This gear drives a robot track's carriage along a hardened rack of module 3, 20°, with straight teeth. It sits on the gearbox's downward shaft, 40 mm in diameter to h7, below a shoulder 50 mm across. Measured down from that shoulder, the shaft ends at 36 mm and the rack lies from 9 to 38 mm; its pitch line is 36 mm from the shaft's axis. The gearbox's housing ends 2 mm above the shoulder. A key 12 mm wide stands 3 mm out of the shaft. A screwed washer, 52 mm across, clamps the gear upward with 65 kN. The rack force is 3.2 kN rated and 9.5 kN at peak, in both directions, at up to 300 rpm. The gear must go on by hand, as pressing would damage the gearbox's bearings. The distance to the rack is adjustable. Production is 100 a year.

A pitch radius of 36 mm at module 3 means 24 teeth. At peak, 9.5 kN on the rack's 29 mm of width makes about 9,500/(29 × 3 × 0.34) = 320 MPa at the tooth root. I take 16MnCr5, case-hardened: a hard flank against the hard rack, over a tough core.

The teeth are 30 mm wide and cover the rack. An 8 mm hub, 60 mm across, joins them to the shoulder, which brings the length to 38 mm. That is 2 mm more than the shaft, so the washer clamps the gear and not the shaft's end.

The blank is turned, hobbed and broached, then hardened. Bore and both faces are ground afterwards: the bore to H6, so that it slides on by hand, and the faces square, so that the clamp force doesn't tilt the gear. The teeth stay as hobbed, thinned by 0.1 mm; the adjustable mesh takes up their run-out. About 8 mm of steel remain between keyway and tooth root.

The model, in FreeCAD:

```python
"""Pinion. Origin: the middle of its lower face, 38 mm below the shaft's shoulder; z points up to the shoulder."""

import math
import FreeCAD as App
import Part
from FreeCAD import Vector

LEAD_IN = 0.5
MODULE, PRESSURE = 3, 20
TOOTH = math.pi * MODULE
PINION_TEETH, BACKLASH = 24, 0.1  # a tooth, as hobbed; the motor mount sets the mesh to 0.12 in all, which takes up the 0.06 of run-out that hardening leaves
SHAFT_D = 40
FIT = 0.02
KEY_W = 12
KEYWAY_DEEP = 3.3
KEYWAY_R = 0.5
PINION_W, PINION_L, PINION_HUB, HUB_R = 30, 38, 60, 0.8


def gear_face(teeth, backlash):
    """Involute spur gear with a tooth on +x."""
    r, pressure = MODULE * teeth / 2, math.radians(PRESSURE)
    base, root, tip = r * math.cos(pressure), r - 1.25 * MODULE, r + MODULE

    def half(radius):
        roll = math.acos(min(base / radius, 1))
        return (TOOTH / 2 - backlash) / (2 * r) + math.tan(pressure) - pressure - math.tan(roll) + roll

    def at(radius, angle):
        return Vector(radius * math.cos(angle), radius * math.sin(angle), 0)

    radii = [base + (tip - base) * (k / 5) ** 1.5 for k in range(6)]

    def flank(a, s):
        line = Part.LineSegment(at(root, a + s * half(base)), at(base, a + s * half(base)))
        spline = Part.BSplineCurve()
        spline.interpolate([at(q, a + s * half(q)) for q in radii])
        return [line.toShape(), spline.toShape()]

    edges = []
    for i in range(teeth):
        a, step = 2 * math.pi * i / teeth, 2 * math.pi / teeth
        edges += flank(a, -1)
        edges.append(Part.Arc(at(tip, a - half(tip)), at(tip, a), at(tip, a + half(tip))).toShape())
        edges += reversed(flank(a, 1))
        edges.append(Part.Arc(at(root, a + half(base)), at(root, a + step / 2), at(root, a + step - half(base))).toShape())
    return Part.Face(Part.Wire(edges))


def circles(shape, radius, z):
    """The circular edges of a shape with this radius at this height."""
    return [
        e for e in shape.Edges
        if isinstance(e.Curve, Part.Circle)
        and abs(e.Curve.Radius - radius) < 1e-5
        and abs(e.Curve.Center.z - z) < 1e-5
    ]


pinion = gear_face(PINION_TEETH, BACKLASH).extrude(Vector(0, 0, PINION_W))
pinion = pinion.fuse(Part.makeCylinder(PINION_HUB / 2, PINION_L)).removeSplitter()
pinion = pinion.makeFillet(HUB_R, circles(pinion, PINION_HUB / 2, PINION_W))

# Bore, chamfered at both ends
pinion = pinion.cut(Part.makeCylinder(SHAFT_D / 2, PINION_L))
pinion = pinion.makeChamfer(LEAD_IN, circles(pinion, SHAFT_D / 2, 0))
pinion = pinion.makeChamfer(1, circles(pinion, SHAFT_D / 2, PINION_L))

# Keyway
keyway = Part.makeBox(SHAFT_D / 2 + KEYWAY_DEEP, KEY_W + FIT, PINION_L, Vector(0, -(KEY_W + FIT) / 2, 0))
keyway = keyway.makeFillet(KEYWAY_R, [e for e in keyway.Edges if abs(e.CenterOfMass.z - PINION_L / 2) < 1e-5])
pinion = pinion.cut(keyway)

result = pinion
Part.show(result)
```
